One leg of a 120/240 V panel needs a conductor from the main breaker to eight plug-in positions. It carries 200 A in all and up to 150 A at any one position.

Coordinates: x from the panel's middle, y up from the box's underside, z from the insulating deck it lies on. The supply arrives at an M6 self-clinching stud, pressed into a 6 mm hole in the conductor from the deck side, its head flush, at x −45, y 537. Deck screws, 4.2 mm, are at x −49, y 140, 316 and 492.

Breakers plug on from both sides of x = 0 at y 151.4 and every 50.8 above. Their jaws, 11 mm wide and starting 2 mm from the middle, grip a blade 2.5 to 3 mm thick. They sit at z 19 and are 16 deep. At each position, moulded fences leave free the space from 20.6 below the blade's centre to 2.6 above it; the other leg lies beyond them.

Sheltered outdoor air, warm; 60,000 a year.

I make bar and blades in one piece, since eight joints at 150 A would each be a source of heat. The blade's 3 mm limit sets the sheet: 3 mm copper, stamped and bent in a progressive die, then tinned.

The bar is 26 mm wide. At a screw hole 21 × 3 = 63 mm² remains, so 200 A gives 3.2 A/mm². Each blade hangs on a neck 15 mm wide: 150 / 45 = 3.3 A/mm².

A blade is 32 mm wide, so it covers the jaws on both sides, which end 13 mm from the middle. It rises to z 30, 11 mm into the breakers. Its foot starts 19.5 mm below its centre, 1.1 mm clear of the fence. Its top corners are chamfered 3 mm.

Laid flat, a blade with its foot is about 46 mm long. The pitch is 50.8, so all eight fit in the blank and can be bent in one stroke. At the stud the bar widens to 34 mm.

CAD program (FreeCAD, mm):

```python
"""Left bus."""

import FreeCAD as App
import Part
from FreeCAD import Vector

CU = 3
RIB_H = 19
PITCH, ROW_1 = 25.4, 126  # one-inch plug-in breakers
ROWS = [ROW_1 + i * PITCH for i in range(16)]
STAB_W, STAB_H, FINGER_W = 32, RIB_H + 11, 21  # a neck of 45 mm2 feeds each stab, for 150 A
BUS_IN, BUS_OUT, STUD_Y, BUS_SCREW_YS = 36, 62, 537, (140, 316, 492)
BUS_X = (BUS_IN + BUS_OUT) / 2
STRAP_W = 24
WALL = 4
POLE_W = 34
BAY_W = 48
POLE_X = (BAY_W + POLE_W) / 2 + WALL


def folded(points, length, t):
    """Sheet folded along a centre line, extruded from the plane."""
    start, corner, end = points  # one square bend, in a plane normal to x
    radius = 1.5 * t
    u = (start - corner).normalize()
    v = (end - corner).normalize()
    centre = corner + (u + v) * radius
    to_corner = (u + v).normalize() * -1
    du, dv = u * (t / 2), v * (t / 2)
    bend_1, bend_2 = corner + u * radius, corner + v * radius
    inner = Part.Arc(bend_1 + dv, centre + to_corner * (radius - t / 2), bend_2 + du)
    outer = Part.Arc(bend_2 - du, centre + to_corner * (radius + t / 2), bend_1 - dv)
    wire = Part.Wire([
        Part.LineSegment(start + dv, bend_1 + dv).toShape(),
        inner.toShape(),
        Part.LineSegment(bend_2 + du, end + du).toShape(),
        Part.LineSegment(end + du, end - du).toShape(),
        Part.LineSegment(end - du, bend_2 - du).toShape(),
        outer.toShape(),
        Part.LineSegment(bend_1 - dv, start - dv).toShape(),
        Part.LineSegment(start - dv, start + dv).toShape(),
    ])
    return Part.Face(wire).extrude(Vector(length, 0, 0))


side = -1
rows = ROWS[1::2]

# flat bar with its strap and fingers
bar_l = STUD_Y - ROW_1 + FINGER_W - CU / 2
bar = Part.makeBox(BUS_OUT - BUS_IN, bar_l, CU, Vector(-BUS_OUT, STUD_Y - bar_l, 0))
strap = Part.makeBox(2 * (BUS_OUT - POLE_X), STRAP_W, CU, Vector(-BUS_OUT, STUD_Y - STRAP_W / 2, 0))
fingers = [
    Part.makeBox(BUS_IN, FINGER_W - 2 * CU, CU, Vector(-BUS_IN, y + CU / 2 - FINGER_W, 0))
    for y in rows
]
part = bar.multiFuse([strap] + fingers).removeSplitter()

# upright edges, all but those at the finger ends
corners = [
    e for e in part.Edges
    if abs(e.CenterOfMass.z - CU / 2) < 1e-4 and abs(e.CenterOfMass.x) > STAB_W / 2
]
part = part.makeFillet(CU, corners)

# stabs, with their top corners chamfered
x = -STAB_W / 2
stab = folded(
    [Vector(x, CU / 2 - FINGER_W, CU / 2), Vector(x, 0, CU / 2), Vector(x, 0, STAB_H)], STAB_W, CU
)
tips = [
    e for e in stab.Edges
    if abs(e.CenterOfMass.z - STAB_H) < 1e-4 and abs(abs(e.CenterOfMass.x) - STAB_W / 2) < 1e-4
]
stab = stab.makeChamfer(CU, tips)
part = part.multiFuse([stab.translated(Vector(0, y, 0)) for y in rows]).removeSplitter()

holes = [Part.makeCylinder(2.5, CU + 2, Vector(side * BUS_X, y, -1)) for y in BUS_SCREW_YS]
holes.append(Part.makeCylinder(3, CU + 2, Vector(side * POLE_X, STUD_Y, -1)))
part = part.cut(holes)

result = part
Part.show(result)
```
